We need the male power contact of the charging station. It stands upright in an insulating block, and a socket under the aircraft comes down over it at every landing.

Measure from the block's top face. The block is 22 mm thick, with an 18 mm hole that opens to 22.4 mm for the top 3 mm. When mated, the socket's face lies on the block. Its bore is 12 mm and 30 mm deep, and its spring contact band sits between 6 and 22 mm above the face.

Below the block comes an M10 cable lug 3 mm thick, with a 2.5 mm conical washer and an 8.4 mm nut. The current is 300 A for about eight minutes at a time. The joint must not rely on pressure through the insulation, and the nut has to be tightened without a second spanner. Expect damp air with traces of farm chemicals. Quantity: 2,000 a year.

300 A with little heat asks for copper, and a round part at 2,000 a year is turned from bar in two set-ups. Silver plating keeps the contact face good in damp air.

The pin is 11.92 mm across, so it carries 300 / 112 = 2.7 A/mm². It is 26 mm long and tapers over its last 4 mm. Full diameter therefore reaches 22 mm, exactly the band's upper end, and the tip stays 4 mm short of the bore's floor.

A 22 × 3 mm collar sinks flush into the block and takes the push of landing. The shank below is knurled to 18.06 mm for the 18 mm hole, which holds it against the nut's torque.

The shank runs 8 mm past the block and ends in a shoulder. The lug is clamped on that copper, so the insulation carries none of the contact pressure. The M10 stud is 16 mm long, for a stack of 13.9.

The part in OpenSCAD (millimetres):

```openscad
// Charge pin.

$fn = 96;

BLOCK = [124, 50, 22];
PIN_D = 12;
PIN_LEN = 26;
PIN_COLLAR = [22, 3];
STUD_D = 10;
SHANK_D = 18;
SHOULDER = 8;
STUD_OUT = 16;

SHANK_FIT = 0.06;  // knurled, so that the nut can be tightened

// From the collar, through a block so high, to the end of the stud.
function contact_shank(h) =
    let (
        r = (SHANK_D + SHANK_FIT) / 2,
        seat = -h - SHOULDER,
        end = seat - STUD_OUT
    ) [
        [PIN_COLLAR[0] / 2, 0],
        [PIN_COLLAR[0] / 2, -PIN_COLLAR[1]],
        [r, -PIN_COLLAR[1]],
        [r, seat + 0.5],
        [r - 0.5, seat],
        [STUD_D / 2, seat],
        [STUD_D / 2, end + 1],
        [STUD_D / 2 - 1, end],
        [0, end]
    ];

PIN_PROFILE = concat(
    [
        [0, PIN_LEN],
        [PIN_D / 2 - 3, PIN_LEN],
        [PIN_D / 2 - 0.04, PIN_LEN - 4],
        [PIN_D / 2 - 0.04, 0]
    ],
    contact_shank(BLOCK[2])
);

rotate_extrude()
    polygon(PIN_PROFILE);
```
